We want one side plate for all the suspension arms of a four-wheel carrier. Two plates make an arm, and there are eight arms, so 800 plates a year.

Measured from the inner pivot:
- sleeves of 28 mm outside diameter cross both plates at 0 and 118 mm, and tie them together
- on lower arms an M12 damper bolt crosses at 70 mm
- a 58 mm spring passes between an upper arm's plates, so the pair stands 68 mm apart inside
- the arm turns in a fork 90 mm wide, and sleeve flanges use up the last 1.35 mm on each side
- the next arm's centre line is 100 mm above or below

In a rut at full bump the damper pushes with 8.6 kN. At peak drive the outer end of a lower arm is pushed along the pivot axis with 3.2 kN. Mud and stones are normal.

The push along the pivots sets the thickness. Each plate takes 1.6 kN and bends in an S over the 90 mm between its sleeves: 1.6 kN × 45 mm / 427 mm³ = 169 MPa. In 6 mm it would be 300, above the yield of S235, so I use 8. A pair then measures 84 over its faces and fits the fork.

The damper is easier to carry. Its 8.6 kN gives each plate 122 N m at the bolt hole, and 59 MPa in the 40 mm depth.

The outline is a plain slot shape, 158 × 40, which leaves 5.9 mm of metal round each sleeve hole. Those holes are 28.2 mm, so the sleeves slide in and are welded. The damper hole is 12.5.

All plates get the damper hole, though upper arms don't use it; one laser-cut blank then serves every position and either hand. The arm is painted after welding.

The model, in OpenSCAD:

```openscad
// Arm plate.

$fn = 96;

PIVOT_HOLE = 12.5;
ARM_LONG = 118;
ARM_R = 20;
ARM_PLATE = 8;
SLEEVE_D = 28;
DAMPER_ON_ARM = 70;

// Round holes at places on the XY plane, to that depth on both sides of it.
module pierce(places, d, deep) {
    for (p = places)
        translate(p)
            cylinder(d = d, h = 2 * deep, center = true);
}

difference() {
    linear_extrude(ARM_PLATE, center = true)
        hull()
            for (x = [0, ARM_LONG])
                translate([x, 0])
                    circle(ARM_R);
    pierce([[0, 0, 0], [ARM_LONG, 0, 0]], SLEEVE_D + 0.2, ARM_PLATE);
    pierce([[DAMPER_ON_ARM, 0, 0]], PIVOT_HOLE, ARM_PLATE);
}
```
